A toy dinosaur needs a right forearm with claws, reaching about 45 mm forward of its shoulder. 200,000 a year.

Datum: the shoulder axis on the toy's middle plane; x forward, z up, w out to the right. The arm is turned by a steel shoulder pin, 3 mm across with four flats 2.2 mm apart, which ends at w 23.6. The torso's side is at w 18.5; the sleeve that turns the pin, 5.6 mm across, stands out to w 18.8. Sleeve, pin and arm can shift 0.3 mm sideways together. The pin's end should not show.

When the toy is folded, the hand lies in a narrow gap. From x 22 forward, above about z 2, the jaw's side is at w 26.4, and a boss on it, 13.6 mm across at x 30, z 10, reaches out to w 26.9. Forward of x 35 the jaw comes lower. It too can shift 0.3 mm sideways. The leg's inner wall is at w 31, but below the elbow its bracket reaches in to w 19.5, with a round rear edge 4 mm across at x 17.5, z -17.5. The lid's ledge, out to w 24, rises under the elbow from z -18 at x 14 to z -14 at x 4. The arm may touch none of them.

A child may twist the arm with 0.34 N m about the shoulder. No sharp points. The colour must not wear off.

The gap decides the shape. The arm starts 23.8 mm out near the shoulder and splays outward by 0.10 mm per mm. At x 35 its back is at about w 27.8, and the claw tips end 0.6 mm inside the leg wall. The elbow passes 1 mm over the leg's bracket; it is 1.5 mm higher than the lid's ledge and lies outside it. The hand is therefore a plate 1.8 mm thick, with the muscle as a raised, scaled ridge that flattens toward the wrist.

An arm that starts 20.5 mm out and splays by 0.17 mm per mm also fits inside the leg wall, but its hand can touch the jaw. The upper claw crosses the jaw's boss from x 33, where such an arm is only 0.06 mm clear, and side play can close the gap by 0.6 mm. Here the back is at w 27.6 at that place, 0.7 mm clear. The left arm is the mirror image.

It is moulded in blue ABS. The back is flat, so it makes a simple parting face, and all the detail is on the outside.

A 6.6 mm boss reaches in to 0.4 mm from the torso. Its blind, square hole is 2.18 mm across for a press fit, and the skin over it hides the pin.

The weak point is the twist. A pin that ends at w 23.6 has some 4 mm of seat, over which 0.34 N m presses the hole's corners with about 60 MPa, above ABS's yield. The boss cannot grow inward, since the sleeve is 0.1 mm away. The hole therefore runs out to w 26.6, which leaves 1.6 mm of skin, and the pin's designer is asked to make the pin 3 mm longer at each end. Until the pin is longer, the arm misses the twist. Over 7 mm of seat the pressure falls to about 34 MPa, below yield; a twist test must confirm it.

The model, in build123d:

```python
"""Arm right. The program's x and y are the toy's x and z, with the shoulder axis at (82, 36); its z is w."""

import math
from functools import cache
from build123d import *

DRAFT = 0.8
GRIP = 0.01
AXLE_D = 3
SHOULDER_FLATS = (2.2, 2.2)
SHOULDER = (82, 36)
NECK_W = 18.5
ARM = [(75.3, 36.5, 4.5), (83, 28, 9), (95, 19.5, 5), (110, 27.6, 6), (116, 28.6, 2), (122.5, 27.3, 0.5), (119.5, 31.6, 0.4), (122, 33.4, 2), (126.5, 33, 0.5), (122, 36.6, 3), (118, 36.4, 0.4),
       (119.5, 39.6, 1.5), (123.5, 41, 0.5), (117, 42.2, 3), (110, 34.2, 4), (97.5, 30.3, 2), (90, 39, 9), (81.5, 43, 4.5)]
ARM_W, ARM_SPLAY, SHOULDER_PIN_W = 23.8, 0.10, 26.6  # the back clears the jaw's boss; the hole suits a pin 3 mm longer at each end
ARM_LINE, ARM_SCALES = [SHOULDER, (87.5, 31.5), (95.8, 25.3), (110, 31), (115.5, 34)], 1.9  # the arm's middle line, and the pitch of the scales along it


def rim(points, radii):
    """A closed wire through the points, its corners rounded as far as the sides allow."""
    n = len(points)
    ways = [((points[i - 1] - p).normalized(), (points[(i + 1) % n] - p).normalized()) for i, p in enumerate(points)]
    halves = [math.acos(max(-1, min(1, u.dot(v)))) / 2 for u, v in ways]
    wanted = [r / math.tan(h) for r, h in zip(radii, halves)]
    room = [min(1, 0.95 * (points[(i + 1) % n] - p).length / (wanted[i] + wanted[(i + 1) % n] or 1e-9)) for i, p in enumerate(points)]
    cuts = [t * min(room[i - 1], room[i]) for i, t in enumerate(wanted)]
    edges = []
    for i, (p, (u, v), h, t) in enumerate(zip(points, ways, halves, cuts)):
        if t:
            edges.append(Edge.make_three_point_arc(p + u * t, p + (u + v).normalized() * t * (1 - math.sin(h)) / math.cos(h), p + v * t))
        k = (i + 1) % n
        edges.append(Edge.make_line(p + v * t, points[k] + ways[k][0] * cuts[k]))
    return Wire(edges)


def radii(outline):
    return [p[2] if len(p) > 2 else 0 for p in outline]


def flat(outline, z=0.0, tilt=0.0, about=0.0):
    """An outline of (x, y, corner radius) at height z; it rises by tilt for each mm beyond x = about."""
    return rim([Vector(p[0], p[1], z + tilt * (p[0] - about)) for p in outline], radii(outline))


def inset(outline, by):
    """The outline with each side moved inward."""
    spots = [complex(*p[:2]) for p in outline]
    turn = math.copysign(1, sum((a.conjugate() * b).imag for a, b in zip(spots, spots[1:] + spots[:1])))
    moved = []
    for i, (p, r) in enumerate(zip(spots, radii(outline))):
        u, v = p - spots[i - 1], spots[(i + 1) % len(spots)] - p
        u, v = u / abs(u), v / abs(v)
        bend = u.conjugate() * v
        q = p + 1j * turn * by * (u + v) / (1 + bend.real)
        moved.append((q.real, q.imag, r and max(r - by * math.copysign(1, bend.imag * turn), 0.2)))
    return moved


def oblong(x0, x1, y0, y1, r=0.0):
    return [(x0, y0, r), (x1, y0, r), (x1, y1, r), (x0, y1, r)]


def around(at, length, width, r=0.0):
    return oblong(at[0] - length / 2, at[0] + length / 2, at[1] - width / 2, at[1] + width / 2, r)


def gripping(d):
    """The hole into which a pin is pressed."""
    return d * (1 - GRIP)


def lean(height, draft=DRAFT):
    return abs(height) * math.tan(math.radians(draft))


def prism(outline, z0, z1, draft=DRAFT, tilt=0.0, about=0.0):
    """The outline at z0, narrowing by the draft toward z1."""
    if not draft:
        return Solid.extrude(Face(flat(outline, z0, tilt, about)), (0, 0, z1 - z0))
    return Solid.make_loft([flat(outline, z0, tilt, about), flat(inset(outline, lean(z1 - z0, draft)), z1, tilt, about)], True)


def post(at, d, z0, z1, draft=DRAFT):
    """A round post, or the pin that cores a hole: d across at z0, narrowing by the draft toward z1."""
    plane = Plane((at[0], at[1], z0), x_dir=(1, 0, 0), z_dir=(0, 0, z1 - z0))
    return Solid.make_cone(d / 2, d / 2 - lean(z1 - z0, draft), abs(z1 - z0), plane) if draft else Solid.make_cylinder(d / 2, abs(z1 - z0), plane)


def flatted(at, flats, z0, z1, draft=0.0):
    """The hole into which a 3 mm pin with flats is pressed; it widens by the draft toward z1."""
    return shared(post(at, gripping(AXLE_D), z0, z1, -draft), prism(around(at, *map(gripping, flats)), z0, z1, -draft))


def mound(rings, wall=0.0, tilts=None, about=0.0):
    """A faceted solid through (height, outline) rings; with a wall, the room inside it."""
    return Solid.make_loft([flat(inset(o, wall), z - wall, t, about) for (z, o), t in zip(rings, tilts or [0] * len(rings))], True)


def shared(a, b):
    """What two shapes have in common."""
    return Compound((a & b).solids())


def polar(r, angle, about=(0, 0)):
    return about[0] + r * math.cos(math.radians(angle)), about[1] + r * math.sin(math.radians(angle))


def bearing(a, b):
    return math.degrees(math.atan2(b[1] - a[1], b[0] - a[0]))


def band(line, width, r=4.0):
    """The outline of a strip along a line, with round ends."""
    spots = [complex(*p) for p in line]
    ways = [(b - a) / abs(b - a) for a, b in zip(spots, spots[1:])]
    left, right = [], []
    for i, p in enumerate(spots):
        u, v = ways[max(i - 1, 0)], ways[min(i, len(ways) - 1)]
        bend, end = u.conjugate() * v, (i == len(ways)) - (i == 0)
        for side, way in ((left, 1), (right, -1)):
            q = p + (u * end + 1j * way * (u + v) / (1 + bend.real)) * width / 2
            side.append((q.real, q.imag, 0.47 * width if end else r + width / 2 * (1 - way * math.copysign(1, bend.imag))))
    return left + right[::-1]


def on_arm(outline, low, high, draft=0.0):
    """A prism between two heights over the arm's splayed back."""
    return prism(outline, ARM_W + low, ARM_W + high, draft, ARM_SPLAY, SHOULDER[0] - 5)


def arm_muscle():
    outline = band(ARM_LINE, 7.6, 3)
    rings = [(ARM_W + z, inset(outline, step)) for z, step in ((-1, 0.2), (2.2, 0.4), (3.5, 1.1), (4.2, 2.3))]
    return mound(rings, 0, [ARM_SPLAY, ARM_SPLAY, ARM_SPLAY - 0.025, ARM_SPLAY - 0.045], SHOULDER[0] - 5)


def arm_scales():
    """Lines across the upper arm and the forearm."""
    runs = [(ARM_LINE[k], bearing(*ARM_LINE[k:k + 2]), start, count) for k, start, count in ((0, 3.2, 2), (1, 0.2, 4), (2, 3.5, 6))]
    lines = [band([polar(side * 4.2, way + 90, polar(start + n * ARM_SCALES, way, at)) for side in (1, -1)], 0.5) for at, way, start, count in runs for n in range(count)]
    return [on_arm(line, 2.3, 6).cut(Pos(0, 0, -0.25) * arm_muscle()) for line in lines]


@cache
def make_arm_right():
    with BuildPart() as arm:
        add([on_arm(ARM, 0, 1.8, 6), arm_muscle()])
        add([on_arm(oblong(60, 140, 10, 50), -3, 0), *arm_scales()], mode=Mode.SUBTRACT)
        # the boss that is pressed on the shoulder pin
        add(post(SHOULDER, 6.6, ARM_W + 2, NECK_W + 0.4))
        add([flatted(SHOULDER, SHOULDER_FLATS, NECK_W, SHOULDER_PIN_W), post(SHOULDER, AXLE_D + 0.5, NECK_W + 0.4, NECK_W + 1.2, 42)], mode=Mode.SUBTRACT)
    return arm.part


result = make_arm_right()
```
